This plate carries a fuel cell pack on its flat 150 x 410 mm top and takes the push of seven D32 springs, 45 mm apart on its centre line, up to 4.75 kN each (528 N/mm x 9 mm); 500 a year. From the top's centre, the springs stand 35.3 mm down and are 30.5 mm long, round guides with D8 spigots; an insulator's D4 pegs enter at (33, ±99), and port sleeves pass at (±44, ±166), D43.8, and (0, ±173), D29.8, with 5.5 mm high flats 44.4 and 30.4 mm across that pass on 60 and 40 N m. At x = ±75, 25 mm straps at y = ±41 and ±123 lean 8° inward from 3.5 mm down and widen from 15 mm down to 13.6 mm loops 35.5 mm down; M5 bracket screws sit 12.5 mm down at y = ±157 and ±179, an M6 earth screw at y = -82 on the left, and three M5 enter from below at x = -70, y = -18, 0 and 18.

The springs push along one line and the pack presses over most of the width, so the plate must be stiff across. I extrude it in 6061-T6 as a 25 mm deep hollow section: 4 mm floor, 5.5 mm deck, and five webs that make six chambers. Pockets, holes and rebates are milled.

The spring pockets are 33 mm wide and stop 4.8 mm under the top, which sets the springs' length and leaves metal for the guides' spigots. Squares of 44.5 and 30.5 mm go right through the deck, so the sleeves' flats turn against aluminium when a fitting is tightened.

The side walls are 10 mm thick because they take the threads and the strap rebates. Those are 8.5 mm deep for the loops and 5 mm above them. A 2 mm land stays at the top, where each strap turns inward. The front peg hole is a slot, so that the insulator can shrink. A 3 mm channel runs the length of the plate.

The part in CadQuery (millimetres):

```python
"""Lower plate. Its underside lies on z = 0 and its top on z = 25, with the origin in the middle and the rear at +y.
LOWER_Z and BRACKET_SCREW_Z are heights in the whole stack."""

import math
import cadquery as cq

SIDES = (1, -1)
WIDTH, LENGTH = 150, 410
LOWER_Z, LOWER_H = 38, 25
BEAD_X = 33
LOWER_FLOOR, LOWER_DECK, LOWER_WALL, LOWER_WEB, LOWER_VOID_R = 4, 5.5, 10, 3.4, 2
LOWER_WEBS = [((23.5, 2), (20, 22)), ((47.5, 2), (39.5, 22))]
LOWER_CORNER_R, RECESS_DEPTH, RECESS_R = 2.5, 7, 6
RECESS_XS = (21.5, 36, 71.5)  # each end is milled back beside its middle
WELL_AT, WELL_D, WELL_BOSS_R = (-18.5, 21.5), 3, 3.5  # channel for a test-stand thermocouple
LAND_H, RELIEF_R = 2, 3.5  # each strap turns inward over a land at the top of the side wall
RELIEFS = [(8.5, 10), (5, LOWER_H - LAND_H)]  # depth and height of the rebates for its loop and its lap
EARTH_Y = -82
EARTH_D = 6
SPRINGS = 7
SPRING_PITCH = 45
SPRING_D = 32
POCKET_D = SPRING_D + 1
POCKET_DECK = 4.8
GUIDE_END_D = 8
STRAPS = 4
STRAP_PITCH = 82
STRAP_W = 25
STRAP_GAP = STRAP_W + 1
RELIEF_BACK_L = STRAP_GAP + 4  # each loop's rebate is longer at its back, so that its round corners clear the loop
BRACKET_Y = 168
BRACKET_SCREW_Z, BRACKET_SCREW_PITCH, BRACKET_SCREW_D = 50.5, 22, 5
PORT_Y = 166
LARGE_PORT = dict(at=(44, PORT_Y), flats=44.5, corner=11, shank=44)
SMALL_PORT = dict(at=(0, 173), flats=30.5, corner=6, shank=30)
KEY_SEAT_H = LOWER_DECK + 0.5
CORE_PITCH = 22
PEG_Y = 4.5 * CORE_PITCH
PEG_H = 3
PEG_HOLE = 4.2
PEGS = [(BEAD_X, PEG_Y), (BEAD_X, -PEG_Y)]
SHRINK_PLAY = 1.4  # the rear peg alone places the insulator lengthwise: the front peg's hole is this much longer
LOWER_FIXINGS = [((LOWER_WALL - WIDTH) / 2, y) for y in (-18, 0, 18)]  # M5, up into the lower plate's wall
FIXING_THREAD_L, FIXING_CORE_D, FIXING_HOLE_L = 12, 4.2, 15
BASE_SCREW_D = 5


def sleeve_places(port):
    x, y = port["at"]
    return sorted({(side * x, end * y) for side in SIDES for end in SIDES})


def peg_holes():
    """A hole at the rear and a slot at the front, for an insulator's pegs"""
    depth = PEG_H + 0.5
    top = cq.Workplane("XY", origin=(0, 0, LOWER_H))
    hole = top.pushPoints(PEGS[:1]).circle(PEG_HOLE / 2).extrude(-depth)
    slot = top.pushPoints(PEGS[1:]).slot2D(SHRINK_PLAY + PEG_HOLE, PEG_HOLE, 90).extrude(-depth)
    return hole.union(slot)


def lower_voids():
    """The chambers between the webs, along the whole plate"""
    floor, ceiling = LOWER_FLOOR, LOWER_H - LOWER_DECK
    end = cq.Workplane("XZ", origin=(0, LENGTH / 2, 0))

    # each chamber side's x at the floor and at the ceiling, from the middle outward
    sides = [(LOWER_WEB / 2, LOWER_WEB / 2)]
    for (x0, z0), (x1, z1) in LOWER_WEBS:
        slope = (x1 - x0) / (z1 - z0)
        half = LOWER_WEB / 2 * math.hypot(1, slope)
        low, high = (x0 + slope * (z - z0) for z in (floor, ceiling))
        sides += [(low - half, high - half), (low + half, high + half)]
    sides.append((WIDTH / 2 - LOWER_WALL, WIDTH / 2 - LOWER_WALL))

    voids = cq.Workplane("XY")
    for (low0, high0), (low1, high1) in zip(sides[::2], sides[1::2]):
        chamber = (
            end.polyline([(low0, floor), (low1, floor), (high1, ceiling), (high0, ceiling)])
            .close()
            .extrude(LENGTH)
            .edges("|Y")
            .fillet(LOWER_VOID_R)
        )
        voids = voids.add(chamber).add(chamber.mirror("YZ"))
    voids = voids.combine()
    return voids.cut(end.center(*WELL_AT).circle(WELL_BOSS_R).extrude(LENGTH))


def end_recesses():
    (start, full, stop), end, floor = RECESS_XS, LENGTH / 2, LENGTH / 2 - RECESS_DEPTH
    recess = (
        cq.Workplane("XY")
        .polyline([(start, end), (full, floor), (stop, floor), (stop, end)])
        .close()
        .extrude(LOWER_H)
        .edges("|Z")
        .edges("<Y")
        .fillet(RECESS_R)
    )
    return recess.mirror("YZ", union=True).mirror("XZ", union=True)


def key_seats(port):
    """Squares in the deck, which hold the sleeves by their flats"""
    return (
        cq.Workplane("XY", origin=(0, 0, LOWER_H - KEY_SEAT_H))
        .pushPoints(sleeve_places(port))
        .rect(port["flats"], port["flats"])
        .extrude(KEY_SEAT_H)
        .edges("|Z")
        .fillet(port["corner"])
    )


base = cq.Workplane("XY")

plate = (
    base.box(WIDTH, LENGTH, LOWER_H, centered=(True, True, False))
    .edges("|Z")
    .fillet(LOWER_CORNER_R)
    .cut(lower_voids())
    .cut(cq.Workplane("XZ", origin=(0, LENGTH / 2, 0)).center(*WELL_AT).circle(WELL_D / 2).extrude(LENGTH))
    .cut(end_recesses())
)

# spring pockets and guide seats
springs = base.rarray(1, SPRING_PITCH, 1, SPRINGS)
plate = plate.cut(springs.circle(POCKET_D / 2).extrude(LOWER_H - POCKET_DECK))
plate = plate.cut(base.rarray(1, SPRING_PITCH, 1, SPRINGS).circle(GUIDE_END_D / 2).extrude(LOWER_H))

for port in (LARGE_PORT, SMALL_PORT):
    plate = plate.cut(base.pushPoints(sleeve_places(port)).circle(port["shank"] / 2).extrude(LOWER_H))
    plate = plate.cut(key_seats(port))

# for the terminal's bracket
plate = plate.cut(base.pushPoints(LOWER_FIXINGS).circle(BASE_SCREW_D / 2).extrude(FIXING_THREAD_L))
plate = plate.cut(base.pushPoints(LOWER_FIXINGS).circle(FIXING_CORE_D / 2).extrude(FIXING_HOLE_L))

plate = plate.cut(peg_holes())

for depth, height in RELIEFS:
    plate = plate.cut(
        base.rarray(WIDTH, STRAP_PITCH, 2, STRAPS)
        .rect(2 * depth, STRAP_GAP)
        .extrude(height)
        .edges("|Z")
        .fillet(RELIEF_R)
    )
depth, height = RELIEFS[0]
plate = plate.cut(
    base.rarray(WIDTH - 2 * (depth - RELIEF_R), STRAP_PITCH, 2, STRAPS)
    .slot2D(RELIEF_BACK_L, 2 * RELIEF_R, 90)
    .extrude(height)
)

bracket_screws = [(end * BRACKET_Y + side * BRACKET_SCREW_PITCH / 2, 0) for end in SIDES for side in SIDES]
for side in SIDES:
    wall = cq.Workplane("YZ", origin=(side * WIDTH / 2, 0, BRACKET_SCREW_Z - LOWER_Z))
    plate = plate.cut(wall.pushPoints(bracket_screws).circle(BRACKET_SCREW_D / 2).extrude(-side * LOWER_WALL))
    if side < 0:
        plate = plate.cut(wall.pushPoints([(EARTH_Y, 0)]).circle(EARTH_D / 2).extrude(-side * LOWER_WALL))

result = plate
```
